The tilt lock of a prosthetic wrist is a hardened steel pin, 4.45 mm thick, that slides in a lug of printed PA12. A liner is needed where the pin presses hardest, with 632 N; the plastic should see no more than 11 N/mm2. Count depth from the lug's face beside the lock's moving sector, which must not be touched: a retaining clip on the pin, 7 mm across, has to land on the liner 5.85 mm in. The liner can only be fitted from the outside of the hand, through a 12.97 mm bore in line with its place. It gets damp and is greased once, and it must not creep out over years. 120 a year.

The plastic's limit sets the diameter. At 12 mm outside, with 4.85 mm of full-width length, the lug sees 632 / (12 x 4.85) = 10.9 N/mm2. A head of 12.8 mm still passes the 12.97 mm bore.

Phosphor bronze runs well against hardened steel and doesn't rust. Its bore of 4.5 mm sees about 26 N/mm2, which is light for it. The piece is turned from bar and the bore reamed. With 3.75 mm of wall, pressing it in doesn't close the bore.

It is 5.75 mm long, so its head lies 0.1 mm below the lug's face and its nose is where the clip lands. The head is a short 45-degree cone, which stops the bush at the right depth. A 0.3 mm chamfer at the nose leads it in. PA12 relaxes round a press fit, so the outside gets a knurl to hold it.

The part in FreeCAD (millimetres):

```python
"""Inner lock bush. Knurled (the knurl isn't drawn); it goes in nose first through the 12.97 mm bore, and takes the greater part of the lock pin's load.
Z points into the lug, whose face beside the sector lies at Z = -7.85."""

import FreeCAD as App
import Part
from FreeCAD import Vector

LOCK_D = 4.5
CLIP_SEAT = -2
EAR_IN = 8
EAR_PLAY = 0.15
INNER_BUSH_D = 12
BUSH_SUNK = 0.1
CONE_HEAD = 0.4
HEAD_RIM = 0.2
LEAD_IN = 0.3


def turned(*profile):
    """A piece revolved about Z from its half section (diameter, z)."""
    points = [Vector(d / 2, 0, z) for d, z in profile]
    face = Part.Face(Part.makePolygon(points + points[:1]))
    return face.revolve(Vector(0, 0, 0), Vector(0, 0, 1), 360)


INNER_BUSH = (INNER_BUSH_D, -EAR_IN + EAR_PLAY + BUSH_SUNK, CLIP_SEAT)


def headed_profile(d, head, nose):
    """The outside of an axle or bush, from its lead-in to the countersunk head on which it stops."""
    return (d - 2 * LEAD_IN, nose), (d, nose - LEAD_IN), (d, head + HEAD_RIM + CONE_HEAD), (d + 2 * CONE_HEAD, head + HEAD_RIM), (d + 2 * CONE_HEAD, head)


sizes = INNER_BUSH
bore = LOCK_D

_, head, nose = sizes
sleeve = turned(
    (bore, nose),
    *headed_profile(*sizes),
    (bore + 2 * LEAD_IN, head),
    (bore, head + LEAD_IN),
)

result = sleeve
Part.show(result)
```
